We need the part that frees a 40G plug from its cage when pulled back 2.5 mm. Datum: x from tip, y from centre, z from mid-height. Millimetres.

Two cage flaps sit behind shoulders at x=33.8, sides |y|=9.175; lift them past |y|=8.825, but never stand beyond the sides.

The shells give channels 4.7 high, deepening to z=−4.55 over x=53.8–57.3, with floors at |y|=8.465; pockets behind the shoulders with floors at 7.665; slots 1.9 high through the shoulders from x=30.1; and retaining grooves x=34.5–39.5, |y|=7.65–8.3, to z=±3.25. Stop notches run x=52.8–57.8, to z=3.55.

Return springs, Ø2, push forward at x=43.8, |y|=7.25, z=−1.97, up to 4.6 N each; wells begin at x=41.9.

Join both sides behind x=57.3, between z=−7.25 and −4.8. A plastic handle is moulded on there and may be tugged with 90 N.

It must slide freely for years at 0–70 °C. Quantity: 200,000 yearly.

Both flaps must lift together, so I join two arms by a bridge in one U. It comes from 0.46 mm half-hard 304 stainless strip through a progressive die, then is tumbled, passivated and oiled where it slides.

Each arm's outer face lies 0.1 mm inside the plug's side. Behind the shoulder it dips to 1.0 mm below the side, leaving room for the flap. The cam ahead of the dip slopes at about 21 degrees and rises 0.9 mm. Its crest lies 2.5 mm ahead of the shoulder, so it arrives there just as the stroke ends. The cam is 1.6 mm high to pass the slot. Wings 0.9 mm high run in the grooves and keep the arm from springing out.

Lugs folded inward between reliefs push the springs. Ears 2.5 mm long meet both ends of the notches. In a 90 N tug each ear bears on 1.05 x 0.46 mm, so 45 / 0.48 = 93 MPa. Six 2 mm holes in bridge and tongue key the handle.

The model, in CadQuery:

```python
"""Latch slider."""

import math

import cadquery as cq

WIDTH, HEIGHT = 18.35, 8.5
SIDE = WIDTH / 2
STOP_X = 4.2  # face that meets the cage's stop tab
SHOULDER_X = STOP_X + 29.6  # faces that the cage's latch flaps hold
LENGTH = 59.5
SNUG, FIT, PLAY = 0.05, 0.1, 0.15  # room at what locates, at what only passes, and round what slides
NOSE_END = 57.3
STROKE = 2.5
STRIP, BEND_R, FOLD_R = 0.46, 0.5, 0.7
ARM_H, CAM_H, DIP = 4.4, 1.6, 1.0
ARM_IN = SIDE - FIT - STRIP  # an arm's inner face: with all its play, it stays within the module's width
ARM_Y = ARM_IN + STRIP / 2
DIP_Y = SIDE - DIP - STRIP / 2
POCKET_Y = SIDE - DIP - STRIP - SNUG  # the dip rides on this floor, which keeps the cam up under the cage's flap
ARM_X, CAM_TIP = SHOULDER_X + 1, 30.4  # between these the arm is a narrow cam, in a slot through the shoulder
CREST = 0.08  # what the bend's radius takes off the cam's corner
WING_L, WING_H = 1.6, 0.9  # wings on the dip run in grooves of both shells, and hold the arm in
LUG_X, LUG_L, LUG_Y, RELIEF = 43.8, 1.6, 6.25, 0.7  # spring lug, folded in from the arm's edge between two reliefs
LUG_Z, LUG_ROOT = (STRIP - ARM_H) / 2, STRIP + BEND_R - ARM_H / 2
EAR_X, EAR_L, EAR_H = 52.8, 2.5, 1.2  # the ears' notches in the cover end the stroke both ways
GUSSET_L, GUSSET_H = 3.5, 2.2  # the arm widens into a cheek, which is bare metal down to its fold
BRIDGE_X, BRIDGE_END, BRIDGE_Z = NOSE_END + PLAY, 61, -6.35
FOLD_Z = BRIDGE_Z + STRIP + FOLD_R
TONGUE_END, TONGUE_W, KEY_PITCH, KEY_D = 65.5, 14, 4.4, 2
KEYS = [(x, k * KEY_PITCH) for x in (59.4, 63) for k in (-1, 0, 1)]  # the tab keys through these holes in bridge and tongue
ARM_LINE = [(TONGUE_END, ARM_Y), (40.5, ARM_Y), (37, DIP_Y), (SHOULDER_X, DIP_Y), (SHOULDER_X - STROKE, ARM_Y + CREST), (CAM_TIP, ARM_Y - 0.4)]
ARM_TIP = [(CAM_TIP, CAM_H / 2, 0.3), (ARM_X, CAM_H / 2, 0.3), (ARM_X, ARM_H / 2 + WING_H, 0.4), (ARM_X + WING_L, ARM_H / 2 + WING_H, 0.4),
           (ARM_X + WING_L, ARM_H / 2, 0.15)]
LUG_NOTCH = [(LUG_X + RELIEF, -ARM_H / 2, 0.25), (LUG_X + RELIEF, LUG_ROOT + 0.3, 0.25),
             (LUG_X - LUG_L - RELIEF, LUG_ROOT + 0.3, 0.25), (LUG_X - LUG_L - RELIEF, -ARM_H / 2, 0.25)]
ARM_SHAPE = [(BRIDGE_X, -ARM_H / 2 - GUSSET_H, 1), (BRIDGE_X - GUSSET_L, -ARM_H / 2, 2), *LUG_NOTCH, *((x, -z, r) for x, z, r in ARM_TIP[::-1]), *ARM_TIP,
             (EAR_X, ARM_H / 2, 0.2), (EAR_X, ARM_H / 2 + EAR_H, 0), (EAR_X + EAR_L, ARM_H / 2 + EAR_H, 0), (EAR_X + EAR_L, ARM_H / 2, 0.2),
             (LENGTH - PLAY, ARM_H / 2, 0.5), (LENGTH - PLAY, 0, 2), (BRIDGE_END, FOLD_Z + 0.5, 0.5)]
TONGUE_SHAPE = [(BRIDGE_END, TONGUE_W / 2, 0.3), (TONGUE_END, TONGUE_W / 2, 1)]  # x, y, corner radius


def rounded(plane, corners):
    """A polygon on the workplane, each corner with its own radius; the first corner is sharp."""
    sketch = plane.moveTo(*corners[0][:2])
    for before, (x, y, radius), after in zip(corners, corners[1:], [*corners[2:], corners[0]]):
        if not radius:
            sketch = sketch.lineTo(x, y)
            continue
        corner = cq.Vector(x, y)
        back = (cq.Vector(*before[:2]) - corner).normalized()
        ahead = (cq.Vector(*after[:2]) - corner).normalized()
        half = back.getAngle(ahead) / 2
        start = corner + back * (radius / math.tan(half))
        end = corner + ahead * (radius / math.tan(half))
        middle = corner + (back + ahead).normalized() * (radius / math.sin(half) - radius)
        sketch = sketch.lineTo(start.x, start.y).threePointArc((middle.x, middle.y), (end.x, end.y))
    return sketch.close()


def strip(plane, points, radius):
    """The edge of a strip that is bent along these middle points."""
    points = [cq.Vector(*point) for point in points]
    legs = [(b - a).normalized() for a, b in zip(points, points[1:])]
    left, right = [], []
    for point, a, b in zip(points, [legs[0], *legs], [*legs, legs[-1]]):
        side = cq.Vector(-a.y - b.y, a.x + b.x) * (STRIP / 2 / (1 + a.dot(b)))
        turn = a.x * b.y - a.y * b.x
        if turn > 0:
            left_r, right_r = radius, radius + STRIP
        elif turn < 0:
            left_r, right_r = radius + STRIP, radius
        else:
            left_r = right_r = 0
        left.append((point.x + side.x, point.y + side.y, left_r))
        right.append((point.x - side.x, point.y - side.y, right_r))
    return rounded(plane, left + right[::-1])


bridge_z = BRIDGE_Z + STRIP / 2

# One arm: its side view, cut to the dip and cam of its plan
arm = rounded(
    cq.Workplane("XZ", origin=(0, SIDE, 0)),
    [(BRIDGE_X, FOLD_Z, 0), *ARM_SHAPE, (BRIDGE_END, FOLD_Z, 0)],
).extrude(SIDE - POCKET_Y)
arm = arm.intersect(strip(cq.Workplane("XY"), ARM_LINE, BEND_R).extrude(HEIGHT, both=True))

# Spring lug
lug = strip(
    cq.Workplane("YZ", origin=(LUG_X, 0, 0)), [(ARM_Y, 0), (ARM_Y, LUG_Z), (LUG_Y, LUG_Z)], BEND_R
).extrude(-LUG_L)

# Half of the bridge: fold and tongue
fold = strip(
    cq.Workplane("YZ", origin=(BRIDGE_X, 0, 0)),
    [(ARM_Y, FOLD_Z + PLAY), (ARM_Y, bridge_z), (0, bridge_z)],
    FOLD_R,
).extrude(BRIDGE_END - BRIDGE_X)
tongue = rounded(
    cq.Workplane("XY", origin=(0, 0, BRIDGE_Z)),
    [(BRIDGE_X, 0, 0), (BRIDGE_X, TONGUE_W / 2 + 0.5, 0), (BRIDGE_END, TONGUE_W / 2 + 0.5, 0), *TONGUE_SHAPE, (TONGUE_END, 0, 0)],
).extrude(STRIP)

keys = cq.Workplane("XY", origin=(0, 0, BRIDGE_Z)).pushPoints(KEYS).circle(KEY_D / 2).extrude(STRIP)
slider = arm.union(lug).union(fold).union(tongue).mirror("XZ", union=True).cut(keys)

result = slider
```
